A small tin's lid turns on this piece and must stay at any angle it is left at. Positions are along the hinge, from its middle.

- The base grips it in three eyes of 1.4 mm bore: one 5 mm wide at 0, and two 10 mm wide at ±39.5 mm. These are rolled and crimped round it, and spring back slightly.
- The lid has two knuckles of 1.5 mm bore, 28.6 mm wide, centred at ±17 mm.
- The lid weighs 53 g, centred 32 mm from the axis, so it turns with up to 17 N mm.
- The piece must not turn or slide in the base, and wear must not soon loosen the lid.
- It must stay within the ends of the outer eyes, and not rust in a bathroom.
- One per tin, 200,000 a year.

A straight pin gives almost no friction: 0.52 N x 0.15 x 0.7 mm is 0.05 N mm. The pin therefore has to be its own spring. I take 1.4 mm stainless spring steel 301 wire, straightened from coil, kinked and cut to 89 mm, flush with the outer eyes.

In each knuckle the wire rises to a shallow peak of 0.4 mm at mid-width. The bore leaves 0.1 mm of play, so the knuckle presses the peak back by about 0.3 mm, and that travel also takes up wear. I estimate 20 N mm from the pair, which is close to the 17 needed and has to be tested.

The same drag tries to turn the wire in the base. Each outer eye therefore closes over a 0.15 mm kink, which keeps the crimp tight after it springs back. The middle eye holds a straight length. As the eyes are rolled round the wire, the kinks never have to be threaded through a bore.

CAD program (FreeCAD, mm):

```python
"""Hinge wire."""

import FreeCAD as App
import Part
from FreeCAD import Vector

ROLL_L = 63
ROLL_TAPER = 3
WIRE_D = 1.4
END_PLAY = 0.2
EYE_W = 10
BRIDGE_W = 5
WIRE_L = ROLL_L + 2 * (ROLL_TAPER + EYE_W)
EYES = [((EYE_W - WIRE_L) / 2, EYE_W), (0, BRIDGE_W), ((WIRE_L - EYE_W) / 2, EYE_W)]
WINDOW_W = (ROLL_L - BRIDGE_W) / 2
KNUCKLE_W = WINDOW_W - 2 * END_PLAY
KNUCKLES = [side * (BRIDGE_W + WINDOW_W) / 2 for side in (-1, 1)]
KINK = 0.4  # free height of the wire's kink in each knuckle; pressed nearly flat, it is the friction spring
EYE_KINK = 0.15  # free height of the kink in each outer eye; crimped over it, the eye keeps the wire from turning with the lid
KINKS = sorted([(x, KNUCKLE_W, KINK) for x in KNUCKLES] + [(x, width, EYE_KINK) for x, width in EYES[::2]])
WIRE_PATH = [(x + k * width / 2, 0 if k else height) for x, width, height in KINKS for k in (-1, 0, 1)]

# Drawn with its kinks as they are bent; fitted, the knuckles and the outer eyes press them nearly flat
sections = [
    Part.Wire(Part.makeCircle(WIRE_D / 2, Vector(x, 0, z), Vector(1, 0, 0)))
    for x, z in WIRE_PATH
]
wire = Part.makeLoft(sections, True, True)

result = wire
Part.show(result)
```
